Design the ring that ends a vacuum valve's tubular housing and receives its removable insert. Take the ring's upper face as datum.

- From below: the housing tube, 42.7 mm outside and 39.4 mm inside, its end 4.3 mm under the datum.
- From above: a 70 mm plate that lies on the datum face, with a spigot 39.9 mm across and 4 mm long that must centre here.
- Round the spigot sits an O-ring, 39.34 mm inside and 2.62 mm thick. It seals against this ring, with the plate landing on metal.
- Six M4 screws on a 58.7 mm circle hold the insert down and reach 4.3 mm below the datum.

The drive can push the insert upwards with 2.6 kN. A port flange stands 40.1 mm from the axis, alongside. Inside is high vacuum; baking is at 150 °C. We build 400 a year.

Two things must not meet here: the vacuum and the screw threads. The O-ring's recess is 46.6 mm across, and the screw holes begin 4 mm outside it, so they can run right through the ring without opening a leak.

The recess is 2 mm deep. That squeezes the 2.62 mm ring by 24% once the plate lands on metal. The bore is 40 mm, which centres the 39.9 mm spigot.

Underneath, a socket 42.8 mm wide and 1 mm deep locates the housing tube for welding from inside. With 5.3 mm of total thickness, 2.3 mm of metal stays between socket and recess. The 70 mm outside matches the plate and clears the port flange by 5.1 mm.

Each screw takes 2.6 kN ÷ 6, about 430 N, over some 4 mm of M4 thread.

The ring is turned from 304L bar and drilled. The upper face and recess are turned again after welding, and the holes are tapped then, so weld distortion doesn't reach the seal. The bore is turned to its 40 mm in the same chucking, because the weld lies only 0.3 mm below the spigot's end and its bead or shrinkage would jam the spigot.

The model, in CadQuery:

```python
"""Body flange. The underside is z = 0; the datum, the upper face, is z = FLANGE_T."""

import cadquery as cq

EDGE = 0.5  # chamfer on the outer rims
WELD_FIT = 0.1  # play of welded sockets
BODY_D = 42.7
STACK_D = 70
FLANGE_T = 5.3
SCREWS = 6
SCREW_CIRCLE = 58.7
SCREW_D = 4
FLANGE_SOCKET, FLANGE_BORE = 1, 40
GLAND_D, GLAND_DEPTH = 46.6, 2  # recess; squeezes the O-ring 24%


result = (
    cq.Workplane("XY")
    .circle(STACK_D / 2)
    .extrude(FLANGE_T)
    .edges("%CIRCLE")
    .chamfer(EDGE)
    .cut(cq.Workplane("XY").circle(FLANGE_BORE / 2).extrude(FLANGE_T))
    .cut(cq.Workplane("XY").circle((BODY_D + WELD_FIT) / 2).extrude(FLANGE_SOCKET))
    .cut(
        cq.Workplane("XY", origin=(0, 0, FLANGE_T - GLAND_DEPTH))
        .circle(GLAND_D / 2)
        .extrude(GLAND_DEPTH)
    )
    .cut(
        cq.Workplane("XY")
        .polarArray(SCREW_CIRCLE / 2, 0, 360, SCREWS)
        .circle(SCREW_D / 2)
        .extrude(FLANGE_T)
    )
)
```
